On a rope trolley, an M6 screw presses the drive wheel into the rope. This pin holds the lower end of the screw and lets it swivel about 7 degrees as the wheel's arm moves. The pin turns in a plain bush of 10 mm bore that reaches from the front face of the frame, the datum, to 7 mm behind it. The screw crosses the pin's axis at right angles, 18 mm behind the datum, and must turn freely in it. A washer 12 mm across, under a thrust bearing, rests on the pin on one side of the crossing, and a second such washer on the other. The screw pushes with up to 490 N. The pin must not work out of its bush either way. It is used outdoors, and 60 are made a year.

The pin is turned from 303 stainless, because it swivels bare in its bush and gets wet. The journal measures 9.95 mm, for a free fit in the 10 mm bore.

A 13 mm head stops it at the front face. Behind the bush a groove 9.6 mm across takes a standard circlip, starting 7.1 mm from the datum, so the end play stays small.

The thrust washers need flat seats, so the rear part is milled to 7 mm across two flats, from 11 mm to the end at 26 mm. A 6.1 mm hole goes through them at 18 mm and lets the M6 screw turn.

The load hangs out beyond the bush, so the groove is the place to check: 490 N x 10.9 mm = 5,340 N mm on a 9.6 mm section gives 61 MPa, which is low for this steel.

The model, in CadQuery:

```python
"""Trunnion."""

import cadquery as cq

PLATE = 6
FRAME_Y = -30  # back of the front frame, from the rope's plane
FRAME_FACE = FRAME_Y - PLATE
PIN_BUSH = (10, 12, 7, 18)
SCREW_Y = -18
PIN_HEAD = 13
TRUNNION_FLAT = 3.5

r, head, cross, end = PIN_BUSH[0] / 2 - 0.025, PIN_HEAD / 2, SCREW_Y - FRAME_FACE, SCREW_Y - FRAME_FACE + 8
clip = PIN_BUSH[2] + 0.1

pin = (
    cq.Workplane("XZ")
    .polyline([
        (0, -1.5), (head - 0.4, -1.5), (head, -1.1), (head, 0), (r, 0),
        (r, clip), (4.8, clip), (4.8, clip + 1.1), (r, clip + 1.1),  # groove for DIN 471 10 x 1
        (r, end - 0.5), (r - 0.5, end), (0, end),
    ])
    .close()
    .revolve(360, (0, 0), (0, 1))
)

flats = (
    cq.Workplane("XY", origin=(0, 0, cross - 7))
    .pushPoints([(0, side * (TRUNNION_FLAT + 1.5)) for side in (-1, 1)])
    .rect(12, 3)
    .extrude(end - cross + 7)
)
drill = (
    cq.Workplane("XZ", origin=(0, TRUNNION_FLAT, cross))
    .circle(6.1 / 2)
    .extrude(2 * TRUNNION_FLAT)
)

result = pin.cut(flats).cut(drill)
```
